- Frame of a robot's forearm. Datum: upright elbow axis; z from the table.
- Elbow: two flanged bearings, 10 x 19 x 5, flanges outside z 81.5 and 103. Pulley seat: 24 across, flat at 11.2, z 92.6 to 103.
- Opens 165° clockwise. Stop it at 168° on a face at 124°, radius 18.2 to 20.4, reaching down to z 90.3.
- Pickup axis (174, -44). From there: lift motor on z 108, pilot 6, M2 at (0, ±10); 3 mm rods at ±(6.4, 6.4); lift ends at z 102.5; sleeve M3 at (-23, ±7), z 97.2; board M2 at (-32, ±9.5), z 110; openings for plug (-43, 0), vane (-12, 0), flat lead (-8, 6).
- Covers: M3 at (16.5, -7), z 73.8, and (82, -44), (141, -44), z 94.8; screws through z 108 at (66, -44), (112, -44).
- Room: heel radius 21.2, top 85.7 except at hub and stop; shank y -44 ±17.2.
- 30 N down at the pickup. 30,000 yearly.

The elbow's bearings sit low and the lift motor high, so the deck has to climb. It runs at z 85.2 over the heel, rises between x 27 and 51, and goes on at 108. A die casting in A380 gives this stepped shape, with every boss, in one piece; bearing bore, pulley seat, rod seats and threads are machined.

The deck is 2.5 mm thick, with 2.2 mm walls hanging from it like an upturned tray. That leaves the underside open for cables and screws.

The leaning load decides the corners. In the crook between heel and shank, 30 N at about 146 mm makes 4.4 N m. A 6 mm round there, and 1.5 mm fillets between walls and deck, spread it. I estimate up to 130 MPa, where A380 yields at 160; this is still to be tested.

The rods' two posts end at z 102.5, so they also stop the lift. A lug on the heel, up to z 92.4, overlaps the elbow's stop by 2.1 mm.

The part in CadQuery (millimetres):

```python
"""Forearm beam."""

import math
import cadquery as cq

DRAFT = 1
CAST_DRAFT, CAST_FILLET = 1.5, 0.5
BEARING_PRESS = 0.015
ROD_PRESS = 0.02
LEAD_IN, SEAT_LEAD_IN = 0.4, 0.3
FOREARM, FOREARM_OFFSET = 174, 44  # from the elbow to the pickup, along and across the forearm
STROKE = 26
CLEAR = 3.4
SMALL_BOSS_D = 4.6
ELBOW_BEARING = (10, 19, 5, 21, 1, 12.8)
POST_D = 6
ARM_R = 23
BEAM_WALL = 2.2
HUB_FLAT = 0.8
FLOOR_CUP_H = 3.8
ELBOW_STOP_R = (17.4, 20.6)
ELBOW_STOP_Z = (90.3, 92.4)
ELBOW_LUG = (-68, -52)
FOREARM_R, FOREARM_Z, FOREARM_CORNER = 19, 91, 50
HEEL_Z = 70
HEEL_X = 33
SWEEP_X, SWEEP_R = (37.5, 59), 18  # the underside rises from the heel between these
FOREARM_BEAM_INSET, LOW_DECK_Z, HIGH_DECK_Z, DECK_T, RAMP_X = 4, 85.2, 108, 2.5, (27, 51)
CROOK_R, DECK_FILLET = 6, 1.5  # the beam's rounds: in the crook between heel and shank, and inside between walls and deck
ELBOW_HUB_D, ELBOW_HUB_PAD_D, ELBOW_SEAT_D, ELBOW_HUB_Z, ELBOW_HUB_TOP_Z, ELBOW_PULLEY_Z = 25, 22, 24, 81.5, 103, 92.6
FOREARM_SHELL_SCREWS = [(66, -FOREARM_OFFSET), (112, -FOREARM_OFFSET)]
HEEL_SCREW, FOREARM_FLOOR_SCREWS = (16.5, -7), [(82, -FOREARM_OFFSET), (141, -FOREARM_OFFSET)]
SLEEVE_TAB_Z = 97.2
SLEEVE_SCREWS = [(-23, 7), (-23, -7)]
CAP_TOP_Z = 76.5
ROD_D = 3
ROD_R = 9
ROD_ANGLES = (45, 225)
LIFT_PILOT = (6, 1.5)
LIFT_MOTOR_SCREW_Y = 10
VANE_X, VANE = -12, (3.5, 1.2, 12)
FLEX_W = 2.5
FLEX_Y = 6
FLEX_X = (-8, 0, 2.4)
PICKUP_BOARD_Z = 110
PICKUP_SCREWS = [(-32, 9.5), (-32, -9.5)]
PICKUP_SOCKET = (-43, 0, 90, "Ten-way")


def polar(radius, angle):
    return radius * math.cos(math.radians(angle)), radius * math.sin(math.radians(angle))


def slope(angle):
    return math.tan(math.radians(angle))


PICKUP = (FOREARM, -FOREARM_OFFSET)


def sector(inner, outer, start, end, radius):
    """A part of a ring, from one angle to the other, with corners of that radius."""
    middle = (start + end) / 2
    wire = (
        cq.Workplane()
        .moveTo(*polar(inner, start))
        .lineTo(*polar(outer, start))
        .threePointArc(polar(outer, middle), polar(outer, end))
        .lineTo(*polar(inner, end))
        .threePointArc(polar(inner, middle), polar(inner, start))
        .close()
        .val()
    )
    return cq.Sketch().face(wire).vertices().fillet(radius).reset()


def turned(points):
    """A body of revolution about z through corners (r, z)."""
    return cq.Workplane("XZ").polyline(points).close().revolve(360, (0, 0, 0), (0, 1, 0))


def peg(d, root_z, tip_z, angle=DRAFT):
    """A boss or a core pin, d across at its tip and wider toward its root."""
    return turned([(0, root_z), (d / 2 + abs(tip_z - root_z) * slope(angle), root_z), (d / 2, tip_z), (0, tip_z)])


def rod(d, z0, z1):
    return peg(d, z0, z1, 0)


def mouth(d, z, way):
    """The lead-in of a bore of diameter d that opens at z, upward (1) or downward (-1)."""
    return turned([(0, z), (d / 2 + LEAD_IN, z), (d / 2, z - way * LEAD_IN), (0, z - way * LEAD_IN)])


def placed(body, places):
    """Copies of a body at those places (x, y)."""
    return cq.Workplane().pushPoints(places).eachpoint(lambda place: body.val().moved(place))


def level_edges(body, x, y, z, reach=3.5):
    """The edges at height z that lie wholly within that reach of (x, y)."""
    box = cq.selectors.BoxSelector((x - reach, y - reach, z - 0.1), (x + reach, y + reach, z + 0.1), boundingbox=True)
    return body.edges(box).vals()


def circle_of(radius, angles):
    return [polar(radius, angle) for angle in angles]


def forearm_plan(inset, heel_x, crook_r):
    """The heel round the elbow and the shank out to the pickup, drawn at the height of the heel."""
    r, half = ARM_R - inset, FOREARM_R - inset
    front, rear, cheek = -FOREARM_OFFSET - half, -FOREARM_OFFSET + half, -r * math.sqrt(2)  # the cheek runs at 45 degrees, tangent to the heel
    corner = FOREARM_CORNER - inset
    bend = cheek - front + corner * slope(22.5)
    bend_start = (bend - polar(corner, 45)[0], front + corner - polar(corner, 45)[1])
    reach = math.degrees(math.atan2(FOREARM_R - FOREARM_OFFSET, heel_x) + math.acos(ARM_R / math.hypot(heel_x, FOREARM_R - FOREARM_OFFSET)))
    tangent = polar(r, reach)
    crook = (tangent[0] + (tangent[1] - rear) * slope(reach), rear)
    run = crook_r * slope((90 - reach) / 2)  # from the crook's corner to the ends of its round
    dx, dy = polar(run, 90 + reach)
    start = polar(r, 225)
    return (
        cq.Workplane(origin=(0, 0, HEEL_Z))
        .moveTo(*start)
        .lineTo(*bend_start)
        .tangentArcPoint((bend, front), relative=False)
        .lineTo(FOREARM, front)
        .threePointArc((FOREARM + half, -FOREARM_OFFSET), (FOREARM, rear))
        .lineTo(crook[0] + run, rear)
        .tangentArcPoint((crook[0] + dx, crook[1] + dy), relative=False)
        .lineTo(*tangent)
        .threePointArc((-r, 0), start)
        .close()
    )


def underside(lift=0):
    """All that lies below the forearm's swept underside, when that is raised by lift."""
    shift = lift * math.tan(math.atan2(FOREARM_Z - HEEL_Z, SWEEP_X[1] - SWEEP_X[0]) / 2)
    return side_view([(-80, 30), (-80, HEEL_Z + lift), (SWEEP_X[0] - shift, HEEL_Z + lift, SWEEP_R - lift),
                      (SWEEP_X[1] - shift, FOREARM_Z + lift, SWEEP_R + lift), (260, FOREARM_Z + lift), (260, 30)])


POST_THREAD = (3, 8, 10.5)
TAP_DRILL = {2: 1.6, 3: 2.5, 4: 3.3}


def tapped(thread, z, way):
    """A tapped blind hole that opens at z, upward (1) or downward (-1)."""
    d, depth, drilled = thread
    core = TAP_DRILL[d] / 2
    return turned([(0, z), (d / 2, z), (d / 2, z - way * depth), (core, z - way * depth), (core, z - way * drilled), (0, z - way * (drilled + core * slope(31)))])


def side_view(points):
    """A profile through corners (x, z), or (x, z, radius) where they are rounded, drawn right across an arm."""
    profile = cq.Sketch().polygon([p[:2] for p in [*points, points[0]]])
    for x, z, *radius in points:
        if radius:
            profile = profile.vertices(cq.selectors.NearestToPointSelector((x, z, 0))).fillet(radius[0]).reset()
    return cq.Workplane("XZ").placeSketch(profile).extrude(130, both=True)


def seat_contour(d, shoulder_z, end_z):
    """What the mill takes off a hub, to leave a seat with a flat and a lead-in."""
    way = math.copysign(1, end_z - shoulder_z)
    flat_y = d / 2 - HUB_FLAT
    flat_x = math.sqrt((d / 2) ** 2 - flat_y ** 2)
    return (
        cq.Workplane(origin=(0, 0, shoulder_z))
        .circle(d / 2 + 2)
        .moveTo(-flat_x, flat_y)
        .threePointArc((0, -d / 2), (flat_x, flat_y))
        .close()
        .extrude(end_z - shoulder_z)
        .union(turned([(d / 2 - SEAT_LEAD_IN, end_z), (d / 2 + 1, end_z), (d / 2 + 1, end_z - way * (1 + SEAT_LEAD_IN))]))
    )


def at_pickup(places):
    return [(PICKUP[0] + x, PICKUP[1] + y) for x, y in places]


RODS = circle_of(ROD_R, ROD_ANGLES)
LIFT_MOTOR_SCREWS = [(0, LIFT_MOTOR_SCREW_Y), (0, -LIFT_MOTOR_SCREW_Y)]
LIFT_STOP_Z = CAP_TOP_Z + STROKE
FOREARM_POSTS = [(HEEL_SCREW, HEEL_Z), *[(place, FOREARM_Z) for place in FOREARM_FLOOR_SCREWS]]
HEEL_THREAD = (3, 7.5, 8.5)  # thread, its depth, drilled depth
PICKUP_WINDOW = (7, 16)  # the pickup cable is plugged in through it, from below


def under_deck(drop=0):
    """All that lies below the top of the forearm beam's stepped deck, when that is lowered by drop."""
    shift = drop * math.tan(math.atan2(HIGH_DECK_Z - LOW_DECK_Z, RAMP_X[1] - RAMP_X[0]) / 2)
    return side_view([(-60, 40), (240, 40), (240, HIGH_DECK_Z - drop), (RAMP_X[1] + shift, HIGH_DECK_Z - drop, 8 - drop),
                      (RAMP_X[0] + shift, LOW_DECK_Z - drop, 5 + drop), (-60, LOW_DECK_Z - drop)])


def pickup_bay():
    """Where the forearm beam's side ribs give way to the pickup."""
    ribs, deck = FOREARM_Z + FOREARM_BEAM_INSET, HIGH_DECK_Z - DECK_T
    return side_view([(FOREARM - 38, ribs - 2), (FOREARM - 24, deck), (240, deck), (240, ribs - 2)])


def forearm_beam_body(inset=0):
    return (
        forearm_plan(FOREARM_BEAM_INSET + inset, HEEL_X - 4, CROOK_R + inset)
        .extrude(HIGH_DECK_Z + 1 - HEEL_Z, taper=DRAFT)
        .intersect(under_deck(inset * DECK_T / BEAM_WALL))
    )


def forearm_casting():
    """Without its bores and threads."""
    low, high = LOW_DECK_Z - DECK_T, HIGH_DECK_Z - DECK_T

    # the room under the deck, rounded where the walls meet the deck
    room = (
        forearm_beam_body(BEAM_WALL)
        .faces()
        .filter(lambda face: face.normalAt().z > 0.3)
        .edges("not |Y")
        .fillet(DECK_FILLET)
    )
    beam = forearm_beam_body().cut(room).cut(underside(FOREARM_BEAM_INSET)).cut(pickup_bay())

    # hub, posts and bosses
    beam = beam.union(peg(ELBOW_HUB_D, LOW_DECK_Z, ELBOW_HUB_TOP_Z, CAST_DRAFT))
    beam = beam.union(peg(ELBOW_HUB_PAD_D, low, ELBOW_HUB_Z, CAST_DRAFT))
    for place, z in FOREARM_POSTS:
        beam = beam.union(placed(peg(POST_D, low if z == HEEL_Z else high, z + FLOOR_CUP_H, DRAFT), [place]))
    beam = beam.union(placed(peg(POST_D, high, SLEEVE_TAB_Z, DRAFT), at_pickup(SLEEVE_SCREWS)))
    beam = beam.union(placed(peg(POST_D, high, LIFT_STOP_Z, CAST_DRAFT), at_pickup(RODS)))
    beam = beam.union(placed(peg(SMALL_BOSS_D, HIGH_DECK_Z, PICKUP_BOARD_Z, CAST_DRAFT), at_pickup(PICKUP_SCREWS)))
    lug = (
        cq.Workplane(origin=(0, 0, LOW_DECK_Z))
        .placeSketch(sector(*ELBOW_STOP_R, *ELBOW_LUG, 0.8))
        .extrude(ELBOW_STOP_Z[1] - LOW_DECK_Z, taper=CAST_DRAFT)
    )
    beam = beam.union(lug)

    # the inside corners where hub, lug, posts, bosses and the ends of the side ribs meet the deck
    roots = level_edges(beam, 0, 0, LOW_DECK_Z, 14)
    roots += level_edges(beam, *polar(sum(ELBOW_STOP_R) / 2, sum(ELBOW_LUG) / 2), LOW_DECK_Z, 4.5)
    rib_ends = [(-24, 12.5), (-24, -12.5)]
    for place in FOREARM_FLOOR_SCREWS + at_pickup(SLEEVE_SCREWS + RODS + rib_ends):
        roots += level_edges(beam, *place, high)
    for place in at_pickup(PICKUP_SCREWS):
        roots += level_edges(beam, *place, HIGH_DECK_Z)
    beam = beam.newObject(roots).fillet(CAST_FILLET)

    # openings in the deck
    openings = (
        cq.Workplane(origin=(0, 0, high))
        .pushPoints(FOREARM_SHELL_SCREWS)
        .circle(CLEAR / 2)
        .pushPoints(at_pickup([(FLEX_X[0], FLEX_Y)]))
        .slot2D(FLEX_W + 2.5, 2.4, 90)
        .pushPoints([PICKUP])
        .circle(LIFT_PILOT[0] / 2 + 0.1)
        .extrude(DECK_T)
    )
    window = cq.Workplane(origin=(0, 0, high)).rect(*PICKUP_WINDOW).extrude(DECK_T).edges("|Z").fillet(1.5)
    vane_slot = cq.Workplane(origin=(0, 0, high)).rect(VANE[0] + 2, VANE[1] + 2).extrude(DECK_T).edges("|Z").fillet(1)
    return (
        beam.cut(openings)
        .cut(placed(window, at_pickup([PICKUP_SOCKET[:2]])))
        .cut(placed(vane_slot, at_pickup([(VANE_X, 0)])))
    )


bore = ELBOW_BEARING[1]
beam = (
    forearm_casting()
    .cut(seat_contour(ELBOW_SEAT_D, ELBOW_PULLEY_Z, ELBOW_HUB_TOP_Z))
    .cut(rod(bore - BEARING_PRESS, ELBOW_HUB_Z, ELBOW_HUB_TOP_Z))
    .cut(mouth(bore, ELBOW_HUB_Z, -1))
    .cut(mouth(bore, ELBOW_HUB_TOP_Z, 1))
    .cut(placed(tapped(POST_THREAD, FOREARM_Z + FLOOR_CUP_H, -1), FOREARM_FLOOR_SCREWS))
    .cut(placed(tapped(HEEL_THREAD, HEEL_Z + FLOOR_CUP_H, -1), [HEEL_SCREW]))
    .cut(placed(rod(3, SLEEVE_TAB_Z, HIGH_DECK_Z), at_pickup(SLEEVE_SCREWS)))
    .cut(placed(rod(ROD_D - ROD_PRESS, LIFT_STOP_Z, HIGH_DECK_Z), at_pickup(RODS)))
    .cut(placed(rod(2, HIGH_DECK_Z - DECK_T, PICKUP_BOARD_Z), at_pickup(LIFT_MOTOR_SCREWS + PICKUP_SCREWS)))
)

result = beam
```
